This is the upper cover of a pocket key organizer, and half of its handle. Datum: plate centre, y lengthwise.

- Two steel posts at y = ±37.5 enter from outside. Each has a 10 mm head, a knurled neck (4.6 mm over the knurl, 1.5 long), a 0.4 mm taper, then a 4.0 mm barrel. Neck and taper must stay inside the plate; at least 10.6 of the 12.8 mm below the head must stand out of it.
- Posts must not spin under 0.4 N m. Each head pulls with up to 120 N, and a key can tilt a post with 850 N mm.
- Folded keys lie underneath. Leave their edges bare for a thumb at (4.3, 10.5) and (-5.7, -10.5). Cover their tips at (4.3, 22.5), (6.2, -13.3) and (-4.2, 3).

Limits: 100 x 25 mm and 7 g. It is black and shares a damp pocket with coins. We need 100,000 a year.

Neck and taper need 1.9 mm, and the barrel allows at most 2.2 mm, so 2 mm strip fits. In aluminium 6061-T6 the plate weighs about 6 g; steel would weigh about 17 g. Black anodising gives the colour and a hard skin.

The outline is an S, 86 x 19.8 mm. Its edge comes to about 3.6 mm from the centre line at y = 10.5 on one side and y = -10.5 on the other, which bares both key edges yet keeps the waist about 10 mm wide. The wide ends carry the post heads, 0.5 mm inside the plate's end.

At this volume the plate is pierced and blanked, with 3 mm corners to suit the die. The post holes are then reamed to 4.5 mm, so that the knurl bites by 0.1 mm on the diameter, with a 0.2 mm chamfer to start it. The mill also cuts a 0.8 mm bevel, which takes off the sharp outer edge, and two V facets up to 0.5 mm deep. They run out before the heads, which sit on flat metal but for 0.3 mm over the end's bevel.

The model, in CadQuery:

```python
"""Top plate."""

from math import radians, tan
import cadquery as cq

PLATE_L, PLATE_W, PLATE_T = 86, 20, 2
END_W, WIDEST_Y = 8.5, 30.5
WAIST_X, WAIST_Y = 3.5, 10.5
CORNER_R, BEVEL = 3, 0.8
POST_PITCH = 75
FACET_X, FACET_Y, FACET_ANGLE, FACET_DEPTH = 0.7, 1, 36, 0.5  # a V, deepest at its point, that runs out at the widest place
FACET_R = 0.8  # the point of the V keeps the cutter's radius
SEAT_D, SEAT_CHAMFER = 4.5, 0.2  # reamed in the top plate for the post's neck
NEAR, FAR = -POST_PITCH / 2, POST_PITCH / 2
POSTS = [(0, NEAR), (0, FAR)]
HALF_OUTLINE = [(END_W / 2, -PLATE_L / 2), (PLATE_W / 2, -WIDEST_Y), (WAIST_X, WAIST_Y), (PLATE_W / 2, WIDEST_Y), (END_W / 2, PLATE_L / 2)]
OUTLINE = HALF_OUTLINE + [(-x, -y) for x, y in HALF_OUTLINE]
FACET_SPREAD, FACET_SLOPE = tan(radians(FACET_ANGLE / 2)), FACET_DEPTH / (WIDEST_Y - FACET_Y)


def side_plate():
    """Bevelled plate with two sloping V facets in its upper face."""
    plate = (
        cq.Workplane("XY")
        .polyline(OUTLINE)
        .close()
        .extrude(PLATE_T)
        .edges("|Z")
        .fillet(CORNER_R)
        .faces(">Z")
        .edges()
        .chamfer(BEVEL)
    )
    floor = cq.Plane(origin=(FACET_X, FACET_Y, PLATE_T - FACET_DEPTH), xDir=(1, 0, 0), normal=(0, -FACET_SLOPE, 1))
    vee = (
        cq.Sketch()
        .polygon([(0, 0), (FACET_SPREAD * WIDEST_Y, WIDEST_Y), (-FACET_SPREAD * WIDEST_Y, WIDEST_Y), (0, 0)])
        .vertices("<Y")
        .fillet(FACET_R)
        .reset()
    )
    facet = cq.Workplane(floor).placeSketch(vee).extrude(PLATE_T)
    return plate.cut(facet).cut(facet.rotate((0, 0, 0), (0, 0, 1), 180))


result = (
    side_plate()
    .copyWorkplane(cq.Workplane("XY", origin=(0, 0, PLATE_T)))
    .pushPoints(POSTS)
    .cskHole(SEAT_D, SEAT_D + 2 * SEAT_CHAMFER, 90)
)
```
